- One of two equal faces on a 10 mm foam core. Together they make a sloping solar panel on a lander.
- Datum: the middle of the panel's top edge; sizes are (across, down) in mm.
- Solar cells lie on an insulating film of 710 x 440 mm, from 36 to 476 down. No screw may come under it.
- Two brackets at the top: M4 screws at (±176, 17) and (±204, 17).
- Two props below: M4 screws at (±170, 500).
- The cells' lead goes through at (0, 17), in a bush with a 4.3 mm neck.
- Load: in a hard landing the panel, about 4 kg, pushes with some 130 N.
- The cells crack if the panel bends much.
- Needed a year: eight.

Stiffness protects the cells, and it comes from the distance between the sheets. Two 1.5 mm skins on a 10 mm core are over 40 times as stiff in bending as one 3 mm sheet of the same metal. So the skins can be thin: a pair weighs 3.2 kg.

The sheet measures 760 x 520 mm. That leaves 25 mm beside the film, and room above and below it for the screws, whose centres lie 17 and 20 mm from the edges. The corners are cut off by 22 mm, outside the film.

All seven holes are 4.5 mm: six for the M4 screws, and one for the lead's bush. As they lie symmetrically about the middle, the same sheet serves as front and back.

It is 6061-T6, cut flat by laser. Carbon skins would be lighter, but eight a year don't pay for a laminating tool.

The model, in build123d:

```python
"""Solar skin."""

import math
from build123d import *

SKIN = 1.5
SOLAR_SIZE = (760, 520)
CLEAT_Y = 190
CLEAT_SCREWS = 14
CLEAT_SCREW_AT = 17
PROP_Y = 170
PROP_AT = 500
CLEAR = {2: 2.4, 2.5: 2.9, 3: 3.4, 4: 4.5, 5: 5.5, 6: 6.6, 8: 9, 10: 10.5}
X, Y, Z = Vector(1, 0, 0), Vector(0, 1, 0), Vector(0, 0, 1)
UP = (Align.CENTER, Align.CENTER, Align.MIN)
SIDES = (1, -1)
CUT = Mode.SUBTRACT


def sin(angle):
    return math.sin(math.radians(angle))


def cos(angle):
    return math.cos(math.radians(angle))


def pairs(points):
    return [(side * p[0], *p[1:]) for p in points for side in SIDES]


def frame(origin, z, x):
    z, x = Vector(z).normalized(), Vector(x)
    return Location(Plane(Vector(origin), x_dir=x - z * x.dot(z), z_dir=z))


def aim(origin, z):
    return frame(origin, z, X if abs(Vector(z).normalized().X) < 0.9 else Y)


def outline(points, plane=Plane.XY):
    """A face through (x, y) corners; a third number rounds the corner, or chamfers it if negative."""
    spots, runs = [Vector(p[0], p[1]) for p in points], []
    for k, p in enumerate(points):
        here, size = spots[k], p[2] if len(p) > 2 else 0
        back, on = (spots[k - 1] - here).normalized(), (spots[(k + 1) % len(spots)] - here).normalized()
        half = back.get_angle(on) / 2
        reach = size * cos(half) / sin(half) if size > 0 else -size
        middle = here + (back + on).normalized() * (size / sin(half) - size) if size > 0 else None
        runs.append((here + back * reach, middle, here + on * reach))
    edges = []
    for (start, middle, end), following in zip(runs, runs[1:] + runs[:1]):
        if middle is not None:
            edges.append(Edge.make_three_point_arc(start, middle, end))
        elif (end - start).length > 1e-6:
            edges.append(Edge.make_line(start, end))
        if (following[0] - end).length > 1e-6:
            edges.append(Edge.make_line(end, following[0]))
    return Face(Wire(edges)).moved(Location(plane))


def oblong(wide, high, radius=0, at=(0, 0)):
    return [(at[0] + a * wide / 2, at[1] + b * high / 2, radius) for a, b in ((1, 1), (-1, 1), (-1, -1), (1, -1))]


def pad(points, thick, plane=Plane.XY, mode=Mode.ADD):
    extrude(outline(points, plane), amount=thick, dir=plane.z_dir, mode=mode)


def peg(points, way, d, long, mode=Mode.ADD):
    with Locations(*[aim(p, way) for p in points]):
        Cylinder(d / 2, long, align=UP, mode=mode)


def drill(points, way, d, deep):
    peg(points, way, d, deep, CUT)


def pierce(points, d, thick):
    drill([(p[0], p[1], 0) for p in points], Z, d, thick)


def hung(size, radius):
    return oblong(*size, radius, (0, -size[1] / 2))


CLEAT_HOLES = pairs([(CLEAT_Y + side * CLEAT_SCREWS, -CLEAT_SCREW_AT) for side in SIDES])
SOLAR_HOLES = CLEAT_HOLES + pairs([(PROP_Y, -PROP_AT)])
LEAD_HOLE = (0, -CLEAT_SCREW_AT)  # for the strings' leads
points = hung(SOLAR_SIZE, -22)
thick = SKIN
holes = SOLAR_HOLES + [LEAD_HOLE]
d = CLEAR[4]

with BuildPart() as layer:
    pad(points, thick)
    if holes:
        pierce(holes, d, thick)

result = layer.part
```
